Main side plate of a space tug's box frame; it carries launch load, tanks and electronics. Datum: plate centre, x aft, y across.
- Deck at x -212, aft plate at x 212: M5 at y ±45 and ±135, a 4 mm dowel at y 90.
- Four feet, up to 10 kN each along x: M5 at y ±247, ±259 forward; ±250, ±260, ±270 aft.
- Two tanks at (-16, ±305): domes 227 across pass through; four M5 each, on the diagonals of a 246 circle.
- Side walls, 10 thick, centred on y ±160: M5 at x ±60, ±170.
- Trusses on y ±148: M5 at x ±81, ±106, ±131.
- Outer cover, 383 long inside, centred on x -16: M4 at y ±298, ±320.
- Tie-down trestle: M5 at x -134 and 102, y ±218.
- Equipment: M4 on a 78 by 70 grid; cables pass through.
- 12 a year.

The plate must take end screws in its edge and hold equipment anywhere on its face, so I start from 10 mm ground 6061 plate and rout it. An M5 thread in the edge leaves 2.5 mm on each side.

Pockets of 74 by 66 mm leave a 1.5 mm floor and 4 mm ribs, and the M4 threads sit where ribs cross. Six of the twenty floors have 56 by 40 mm cable windows; the rest stay closed to carry shear.

Each foot is a 40 mm wide lug. Less three screw holes it has 340 mm², so 10 kN gives 29 MPa. Struts 30 mm wide, at 30 degrees, lead from the feet into the plate; one that took the whole load would see 38 MPa.

The tanks pass through 230 mm openings. Each cradle is an 18 mm wide arc, left open over the outer 76 degrees because the nearest tank screws stand at 45 degrees on either side. Lightening windows take out what lies between struts and cradles.

The part in build123d (millimetres):

```python
"""Long wall. Reaches out to both sides, where it carries two tanks and the shell, and stands by four strutted feet.

x and y run from the plate's centre, z outward from its flat inner face, which the side walls meet; the pockets open outward.
"""

import math
from build123d import *

DECK_S = 46
SHELL_S = 58
AFT_S = 478
SHELL_L = 384
SHELL_T = 0.5
SHELL_SCREW_Y = (-320, -298, 298, 320)
SHELL_MID = SHELL_S + SHELL_L / 2
DECK_T = 8
FLOOR = 1.5
CORE, WALL_T = 155, 10
WALL_L = AFT_S - DECK_S - DECK_T
WALL_S, WALL_MID = AFT_S - WALL_L / 2, CORE + WALL_T / 2
CELL_X, CELL_Y, RIB_T, CELL_CORNER = 78, 70, 4, 10
NODES = [(i * CELL_X, j * CELL_Y) for i in (-1.5, -0.5, 0.5, 1.5) for j in (-1, 0, 1)]
WINDOW_SPOTS, CABLE_WINDOW = [(i * CELL_X, j * CELL_Y) for i in (-2, 0, 2) for j in (-1.5, 1.5)], (56, 40)  # the long walls' windows leave floor enough to carry shear
CORNER_SCREW_X, END_SCREW_Y = (-170, -60, 60, 170), (-135, -45, 45, 135)
WALL_REACH, WALL_RAIL = 332, 15
FOOT_Y, FOOT_W, STRUT_W, STRUT_ANGLE = 260, 40, 30, 30  # two feet at each end take this plate's share of the launch load
FORE_FOOT_SCREW_Y, AFT_FOOT_SCREW_Y = (247, 259), (250, 260, 270)
TRUSS_Y = 148
TRUSS_NODE = 106
TRUSS_SCREW_PITCH = 25
TANK_X = SHELL_MID - WALL_S
TANK_Y = 305
TANK_SEAT, TANK_BOLTS, TANK_RIM, TANK_SCREWS, CRADLE_GAP = 115, 123, 131, 28, 76
ARM_T = 12
TRESTLE_Y = 212
TRESTLE_SCREW = 118
PITCH = {3: 0.5, 4: 0.7, 5: 0.8, 6: 1, 8: 1.25, 10: 1.5}
CLEAR = {3: 3.4, 4: 4.5, 5: 5.5, 6: 6.6}
DOWEL_L = 12
DOWEL_TIGHT = 3.97
WALL_DOWEL_Y = 90
DOWN = (0, 0, -1)
STANDING = (Align.CENTER, Align.CENTER, Align.MIN)


def polar(radius, angle):
    return radius * math.cos(math.radians(angle)), radius * math.sin(math.radians(angle))


def circle_of(radius, count, start=0):
    return [polar(radius, start + 360 * k / count) for k in range(count)]


def corners_of(x, y):
    return [(-x, -y), (x, -y), (x, y), (-x, y)]


def level(spots, z):
    return [(x, y, z) for x, y in spots]


def sharp(sketch, outside=None):
    """The corners of a sketch; with outside True or False, only its outside or inside corners."""
    found = []
    for face in sketch.faces():
        for vertex in face.vertices():
            at = Vector(vertex)
            ways = [sign * e.tangent_at(end) for e in face.edges() for end, sign in ((0, 1), (1, -1)) if (e.position_at(end) - at).length < 1e-5]
            middle = ways[0] + ways[1]
            if middle.length > 0.02 and outside in (None, face.is_inside(at + middle.normalized() * 0.1)):
                found.append(vertex)
    return found


def drill(spots, way, *steps):
    """A stepped hole from each spot along way; steps are (diameter, depth)."""
    with Locations(*[Plane(spot, z_dir=way) for spot in spots]):
        for diameter, depth in steps:
            Cylinder(diameter / 2, depth, align=STANDING, mode=Mode.SUBTRACT)


def tap(spots, way, m, depth):
    """Blind tapped holes, drilled three pitches deeper than the thread."""
    drill(spots, way, (m, depth), (m - PITCH[m], depth + 3 * PITCH[m]))


def dowel_hole(spots, way, diameter):
    """Blind reamed holes for half a dowel."""
    drill(spots, way, (diameter, DOWEL_L / 2 + 2))


TRUSS_SCREW_X = [side * TRUSS_NODE + k * TRUSS_SCREW_PITCH for side in (-1, 1) for k in (-1, 0, 1)]
TRUSS_SPOTS = [(x, side * TRUSS_Y) for side in (-1, 1) for x in TRUSS_SCREW_X]
TANK_SPOTS = circle_of(TANK_BOLTS, TANK_SCREWS, 180 / TANK_SCREWS)
MOUNT_SPOTS = TANK_SPOTS[TANK_SCREWS // 8 :: TANK_SCREWS // 4]  # of a tank's screws, the four on the diagonals go on into the wall
TRESTLE_SPOTS = [(TANK_X + side * TRESTLE_SCREW, TRESTLE_Y + ARM_T / 2) for side in (-1, 1)]


def wall_grid(window):
    """Pockets, cable windows, tapped nodes and the tapped holes in both ends."""
    for i in range(-2, 3):
        for j in (-1.5, -0.5, 0.5, 1.5):
            with BuildSketch(Plane.XY.offset(WALL_T)) as cell:
                with Locations((i * CELL_X, j * CELL_Y)):
                    RectangleRounded(CELL_X - RIB_T, CELL_Y - RIB_T, CELL_CORNER)
            extrude(cell.sketch, amount=FLOOR - WALL_T, mode=Mode.SUBTRACT)
    with BuildSketch() as windows:
        with Locations(*WINDOW_SPOTS):
            RectangleRounded(*window, CELL_CORNER)
    extrude(windows.sketch, amount=FLOOR, mode=Mode.SUBTRACT)
    drill(level(NODES, WALL_T), DOWN, (4, WALL_T))
    for side in (-1, 1):
        tap([(side * WALL_L / 2, y, WALL_T / 2) for y in END_SCREW_Y], (-side, 0, 0), 5, 11.5)


inside = SHELL_L - 2 * SHELL_T
with BuildPart() as wall:
    with BuildSketch() as outline:
        Rectangle(WALL_L, 2 * (CORE + WALL_T))
        with Locations((TANK_X, 0)):
            RectangleRounded(inside, 2 * WALL_REACH, 4)
        with Locations((TANK_X, TANK_Y), (TANK_X, -TANK_Y)):
            Circle(TANK_RIM + 2)
        for side in (-1, 1):  # a tank's cradle ends at its outer screws
            with Locations(Pos(TANK_X, side * TANK_Y) * Rot(0, 0, side * 90)):
                Polygon((0, 0), polar(2 * TANK_RIM, -CRADLE_GAP / 2), polar(2 * TANK_RIM, CRADLE_GAP / 2), align=None, mode=Mode.SUBTRACT)
        with Locations((0, FOOT_Y), (0, -FOOT_Y)):
            Rectangle(WALL_L, FOOT_W)
        fillet(sharp(outline.sketch_local, outside=False), 3.5)
    extrude(amount=WALL_T)
    with BuildSketch() as windows:
        with Locations((TANK_X, 0)):
            Rectangle(inside - 2 * WALL_RAIL, 2 * (WALL_REACH - WALL_RAIL))
        Rectangle(WALL_L, 2 * (TANK_Y - TANK_RIM + 2), mode=Mode.SUBTRACT)
        with Locations((TANK_X, TANK_Y), (TANK_X, -TANK_Y)):
            Circle(TANK_RIM + 2, mode=Mode.SUBTRACT)
            Rectangle(100, 2 * TANK_Y, mode=Mode.SUBTRACT)
        for end, side in corners_of(1, 1):
            with Locations((TANK_X + end * (inside - WALL_RAIL) / 2, side * (FOOT_Y - 6))):
                Rectangle(inside, STRUT_W, rotation=end * side * STRUT_ANGLE, mode=Mode.SUBTRACT)
        fillet(sharp(windows.sketch_local), 7)
    extrude(amount=WALL_T, mode=Mode.SUBTRACT)
    wall_grid(CABLE_WINDOW)
    for side in (-1, 1):
        drill([(TANK_X, side * TANK_Y, WALL_T)], DOWN, (2 * TANK_SEAT, WALL_T))
        drill([(TANK_X + x, side * TANK_Y + y, WALL_T) for x, y in MOUNT_SPOTS], DOWN, (5, WALL_T))
        drill([(x, side * y, WALL_T) for x, y in TRESTLE_SPOTS], DOWN, (5, WALL_T))
        drill([(x, side * WALL_MID, WALL_T) for x in CORNER_SCREW_X], DOWN, (CLEAR[5], WALL_T))
        tap([(TANK_X + side * inside / 2, y, WALL_T / 2) for y in SHELL_SCREW_Y], (-side, 0, 0), 4, 9.5)
        tap([(side * WALL_L / 2, y, WALL_T / 2) for at in (AFT_FOOT_SCREW_Y if side > 0 else FORE_FOOT_SCREW_Y) for y in (-at, at)], (-side, 0, 0), 5, 11.5)
        dowel_hole([(side * WALL_L / 2, WALL_DOWEL_Y, WALL_T / 2)], (-side, 0, 0), DOWEL_TIGHT)
    drill(level(TRUSS_SPOTS, WALL_T), DOWN, (CLEAR[5], WALL_T))

result = wall.part
```
